Please design the piece that carries a small vacuum fan's motor and guides the air off its impeller. Datum: the fan's axis at the top of four support posts, y rearward, z up, mm.

Posts for 2.9 screws stand at (±58, -21.6) and (±46, 14.9). An inlet plate, 1.8 thick, must be held with its underside at z 16 and centred on the impeller; it has 5.55 holes over the posts. The same screws clamp the whole stack from above.

The motor hangs below: boss 10 across and 2 high, two M2.5 threads at x ±8. The impeller, 55 across, runs from z 4.6 to 14.7 at 14,000 rpm, anticlockwise from above. Its neck, 29.2 across, goes on up to z 17.6 in a groove of the inlet plate, with 0.4 clear on each side.

The chamber is 129 wide. It reaches 29.2 ahead of the axis and 29.7 behind it. The rear wall is an arc of 162.3 radius about a point 132.6 ahead of the axis, so at the sides it is only 16.3 behind it. Outlets are in the rear wall, x 21 to 59 on both sides, z 3 to 15. Motor leads pass at x -55, y -4.6, and a little air must get down to the motor. 50,000 a year.

The chamber is only 58.9 mm deep and the impeller takes 55, so a single spiral that grows all the way round can't fit. There is width to spare, though, and the outlets lie on both sides. I use a double volute: two curved walls, 1.6 mm thick, each sweeping 70 degrees and opening from 29.7 to 40.5 mm radius. Each leads half of the air to its own side.

It is one ABS moulding from a simple tool, since everything stands up from a flat deck 2 mm thick. The deck is as thick as the motor's boss is high, so the boss ends flush.

Four hollow posts rise to 16 mm and carry the inlet plate. Spigots of 5.4 mm on their tops enter its holes and centre it on the impeller, with no adjustment.

Two 6 mm holes pierce the deck at x ±55. One passes the leads, and the other lets some air down to the motor.

The part in OpenSCAD (millimetres):

```openscad
/*
Fan scroll. The motor's deck with the two walls of a double volute.

It is drawn where it sits in the cleaner: the fan's axis is at y 132.6, and the top of the support posts at z 36.
*/

$fn = 96;

WALL = 2;
THIN = 1.8;  // the inlet plate's thickness
DRAFT = 0.6;
PIN_DRAFT = 0.75;
RIB_COVE = 0.6;
CLEAR = 3.2;
SIDES = [1, -1];  // left, right
MOTOR_FAN = [27.7, 14, 2.3, 10, 10, 2, 16, 2.5];
BLOCK_X = 66.6;
BLOCK_FRONT = 101.3;
BLOCK_SCREWS = [for (p = [[58, 111], [46, 147.5]], s = SIDES) [s * p.x, p.y]];
FAN_Y = 132.6;
FAN_DECK_Z = 36;
FAN_PLATE_Z = 52;
IMPELLER_D = 55;
POST_SPIGOT = 5.4;
PLATE_INSET = 0.9;
WIRE_HOLE = [-55, 128];
WIRE_HOLE_D = 6;

FAN = [0, FAN_Y];
FAN_SCREWS = [for (e = SIDES) [e * MOTOR_FAN[6] / 2, FAN_Y]];

top = FAN_DECK_Z + WALL;
r = IMPELLER_D / 2;
eps = 0.01;

function polar(radius, degrees) = radius * [cos(degrees), sin(degrees)];

// The centre of the circle through three points.
function arc_centre(a, b, c) =
    let (u = b - a, v = c - a, uu = u * u, vv = v * v)
    a + [v.y * uu - u.y * vv, u.x * vv - v.x * uu] / (2 * cross(u, v));

// Round pins that have the diameter d at z0 and narrow toward z1 (or spread, with a negative draft).
module pins(places, d, z0, z1, draft = 0) {
    for (p = places)
        translate([p.x, p.y, z0])
            cylinder(d1 = d, d2 = d - 2 * (z1 - z0) * tan(draft), h = z1 - z0);
}

// The chamber's outline at the deck, less gap; its corners are rounded about those of the inlet plate.
module block_plan(gap) {
    half = BLOCK_X - WALL - PLATE_INSET;
    front = BLOCK_FRONT + 2.1 + PLATE_INSET;
    offset(r = PLATE_INSET - gap)
        intersection() {
            circle(162.3 - PLATE_INSET, $fn = 720);
            translate([-half, front]) square([2 * half, 170 - front]);
        }
}

// Half of a wall's section, from its middle out, with the cove at its foot.
module wall_half(width) {
    z0 = top - 1;
    foot = width / 2 - (top + RIB_COVE - z0) * tan(DRAFT) + RIB_COVE / cos(DRAFT);
    steps = 16;
    polygon(concat(
        [[0, z0], [foot, z0]],
        [for (i = [0 : steps])
            [foot, top + RIB_COVE] + polar(RIB_COVE, 270 - i * (90 - DRAFT) / steps)],
        [[width / 2 - (FAN_PLATE_Z - z0) * tan(DRAFT), FAN_PLATE_Z], [0, FAN_PLATE_Z]]
    ));
}

// A curved wall through three points, with round ends.
module band(start, middle, end, width) {
    centre = arc_centre(start, middle, end);
    radius = norm(start - centre);
    a0 = atan2(start.y - centre.y, start.x - centre.x);
    a1 = atan2(end.y - centre.y, end.x - centre.x);
    sweep = (a1 - a0 + 360) % 360;

    translate([centre.x, centre.y, 0]) {
        rotate(a0)
            rotate_extrude(angle = sweep, $fn = 480)
                translate([radius, 0]) {
                    wall_half(width);
                    mirror([1, 0]) wall_half(width);
                }
        for (a = [a0, a0 + sweep])
            rotate(a)
                translate([radius, 0, 0])
                    rotate_extrude() wall_half(width);
    }
}

difference() {
    union() {
        translate([0, 0, FAN_DECK_Z])
            linear_extrude(WALL) block_plan(0.2);
        for (start = [-68, 122])
            translate([FAN.x, FAN.y, 0])
                rotate(start)
                    band(polar(r + 2.2, 0), polar(r + 7, 35), polar(r + 13, 70), 1.6);
        pins(BLOCK_SCREWS, 7.8, top, FAN_PLATE_Z, PIN_DRAFT);
        // these centre the inlet plate on the impeller
        pins(BLOCK_SCREWS, POST_SPIGOT, top - 1, FAN_PLATE_Z + THIN - 0.2);
    }
    pins([FAN], MOTOR_FAN[4] + 0.1, FAN_DECK_Z - eps, FAN_PLATE_Z);
    pins(FAN_SCREWS, MOTOR_FAN[7] + 0.3, FAN_DECK_Z - eps, FAN_PLATE_Z);
    pins([for (s = SIDES) [s * WIRE_HOLE.x, WIRE_HOLE.y]], WIRE_HOLE_D, FAN_DECK_Z - eps, FAN_PLATE_Z);
    pins(BLOCK_SCREWS, CLEAR, FAN_DECK_Z - eps, FAN_PLATE_Z + THIN, -0.5);
}
```
